The body joins a gripper's parts and rides on a small carriage.

Datum: the carriage's drive pin; u forward, v across, w off the main plate.

- Carriage: top at w 23, reaching u 17 and v 21.5. M3 threads at (3.5, 17.5) and (12.5, 17.5); 3 mm dowels at (8, 17.5) and (13.5, 7.5).
- Nose: seats at u 33 on axis v 33, w 20, with an 18 mm spigot 1.3 long and M2 screws at v 33 ± 6.6.
- Air cylinder, 21 × 13: on a rear face at u −1, axis v 33, w 28.5, M3 screws at v 33 ± 7. Its 5.9 mm rod end moves forward.
- Claw, 7.4 thick: swings on a 3 mm dowel at u 23, w 37.5. A second dowel at u 25.2, w 23.5 stops the latch of the bobbin case that the gripper holds. Both lie across.

The cylinder pulls 19 N. Light weight helps. 800 a year.

Forces are small, but nose, cylinder and claw must line up, so one milled block of 6061 holds them all. Aluminium keeps the moving mass low.

The block is 21 wide, like the cylinder, and starts at v 22.5, 1 mm clear of the carriage. A 5 mm leg reaches over the carriage's top at w 23. Two clearance holes take its screws, and two reamed holes fit the dowels with 0.02 mm of play, so the chuck returns to its place after service.

From u 16.5 forward a 7.6 mm slot makes a fork for the claw, with 0.1 mm each side. Its cheeks are 6.7 thick and hold both cross dowels at each end. A 6.1 mm bore leads the rod end into the fork. The front has a shallow round seat for the nose's spigot. Behind the claw the top is cut down to w 35 to save weight.

The part in FreeCAD (millimetres):

```python
"""Chuck body."""

import math
import FreeCAD as App
import Part
from FreeCAD import Vector

PITCH = {2: 0.4, 3: 0.5, 4: 0.7, 5: 0.8}
CLEAR = {2: 2.4, 3: 3.4, 4: 4.5, 5: 5.5}
LEAD_IN = 0.3
TIGHT = 0.02
SLIP = 0.02
DOWEL_D = 3
FRONT = Vector(0, 0, 1)
RIGHT = Vector(1, 0, 0)
LEFT = Vector(-1, 0, 0)
UP = Vector(0, 1, 0)
CARRIAGE_U = (-7, 17)
CARRIAGE_W = (7, 23)
CHUCK_V, CHUCK_W, CASE_U = 33, 20, 38  # the case's axis and its face
CHUCK_SCREWS, CHUCK_DOWELS, CHUCK_LEG, CHUCK_LEG_T = [(3.5, 17.5), (12.5, 17.5)], [(8, 17.5), (13.5, 7.5)], (9.5, 4, 13.5), 5  # leg: u and v of its corner, and v of its edge at the rear
CHUCK_U, CHUCK_WIDTH, CHUCK_UNDER, CHUCK_BACK, CHUCK_TOP = -1, 21, 14, 35, 41.5
FORK_U = 16.5
FORK_GAP = 7.6
NOSE_U = 33
NOSE_SPIGOT = 18
NOSE_SPIGOT_L = 1.3
NOSE_FLOOR = NOSE_U - NOSE_SPIGOT_L - 0.2  # of the spigot's seat
NOSE_SCREWS = [(0, -6.6), (0, 6.6)]  # toward the claw, and across
CLAW_PIVOT = (23, 37.5)
GRIP_W = 28.5
ROD_END_D = 5.9
BLOCK_HOLES = 14
LATCH_HINGE = 6
LATCH_LIFT = 0.6
LATCH_T = 0.8
LATCH_OPEN = 45
LATCH_REST = 15.3


def polar(centre, radius, angle):
    return centre[0] + radius * math.cos(math.radians(angle)), centre[1] + radius * math.sin(math.radians(angle))


LATCH_PIN = (CASE_U - LATCH_LIFT, CHUCK_W - LATCH_HINGE)  # (u, w). The dowel bears further out than the claw presses, so the latch levers the case into the nose
LATCH_SEAT = polar(polar(LATCH_PIN, LATCH_REST, 90 + LATCH_OPEN), -(LATCH_T + DOWEL_D) / 2, LATCH_OPEN)


def at_level(points, w):
    return [Vector(x, y, w) for x, y in points]


def drill(mouths, d, depth, out=FRONT):
    """Cutters for holes; out points away from the work."""
    return [Part.makeCylinder(d / 2, depth, p, -out) for p in mouths]


def countersink(mouths, d, across, out=FRONT):
    return [Part.makeCone(across / 2, d / 2, (across - d) / 2, p, -out) for p in mouths]


def ream(mouths, d, depth, out=FRONT):
    return drill(mouths, d, depth, out) + countersink(mouths, d, d + 2 * LEAD_IN, out)


def tap(mouths, d, depth, out=FRONT):
    """A blind thread, with the core hole that the tap needs under it."""
    return drill(mouths, d, depth, out) + drill(mouths, d - PITCH[d], depth + 1.5 * PITCH[d] + 0.15, out)


def block(x, y, z):
    return Part.makeBox(x[1] - x[0], y[1] - y[0], z[1] - z[0], Vector(x[0], y[0], z[0]))


def both(size, middle=0):
    return middle - size / 2, middle + size / 2


def rounded(corners, w):
    """A polygon from (x, y, corner radius), as a face at height w."""
    points = [Vector(x, y, w) for x, y, r in corners]
    bends = []  # the points of each corner's arc, or the sharp corner alone
    for i, p in enumerate(points):
        r = corners[i][2]
        if not r:
            bends.append([p])
            continue
        a = (points[i - 1] - p).normalize()
        b = (points[(i + 1) % len(points)] - p).normalize()
        half = a.getAngle(b) / 2
        middle = p + (a + b).normalize() * (r / math.sin(half) - r)
        bends.append([p + a * (r / math.tan(half)), middle, p + b * (r / math.tan(half))])
    edges = []
    for i, bend in enumerate(bends):
        edges.append(Part.LineSegment(bends[i - 1][-1], bend[0]).toShape())
        if len(bend) == 3:
            edges.append(Part.Arc(*bend).toShape())
    return Part.Face(Part.Wire(edges))


rear, leg, front = CHUCK_U, CARRIAGE_W[1], CARRIAGE_U[1]
(v0, v1), (corner_u, corner_v, rear_v) = both(CHUCK_WIDTH, CHUCK_V), CHUCK_LEG

body = rounded([(rear, v0, 0), (NOSE_U, v0, 0), (NOSE_U, v1, 0), (rear, v1, 1)], CHUCK_UNDER).extrude(Vector(0, 0, CHUCK_TOP - CHUCK_UNDER))
body = body.cut(block((rear, FORK_U - 2), (v0, v1), (CHUCK_BACK, CHUCK_TOP)))
body = body.fuse(rounded([(rear, rear_v, 1), (corner_u, corner_v, 3), (front, corner_v, 3), (front, v0, 3.5), (NOSE_U, v0, 0), (NOSE_U, v0 + 2, 0), (rear, v0 + 2, 0)], leg).extrude(Vector(0, 0, CHUCK_LEG_T)))
body = body.removeSplitter()

cutters = [block((FORK_U, NOSE_U), both(FORK_GAP, CHUCK_V), (CHUCK_UNDER, CHUCK_TOP))]
cutters += drill([Vector(NOSE_U, CHUCK_V, CHUCK_W)], NOSE_SPIGOT, NOSE_U - NOSE_FLOOR, RIGHT)
cutters += drill(at_level(CHUCK_SCREWS, leg + CHUCK_LEG_T), CLEAR[3], CHUCK_LEG_T)
cutters += ream(at_level(CHUCK_DOWELS, leg + CHUCK_LEG_T), DOWEL_D + SLIP, CHUCK_LEG_T)
cutters += drill([Vector(rear, CHUCK_V, GRIP_W)], ROD_END_D + 0.2, FORK_U - rear, LEFT)
cutters += tap([Vector(rear, v, GRIP_W) for v in both(BLOCK_HOLES, CHUCK_V)], 3, 8, LEFT)
cutters += tap([Vector(NOSE_FLOOR, CHUCK_V + v, CHUCK_W + s) for s, v in NOSE_SCREWS], 2, 5, RIGHT)
cutters += ream([Vector(u, v1, w) for u, w in (CLAW_PIVOT, LATCH_SEAT)], DOWEL_D - TIGHT, CHUCK_WIDTH, UP)
for cutter in cutters:
    body = body.cut(cutter)

result = body.removeSplitter()
Part.show(result)
```
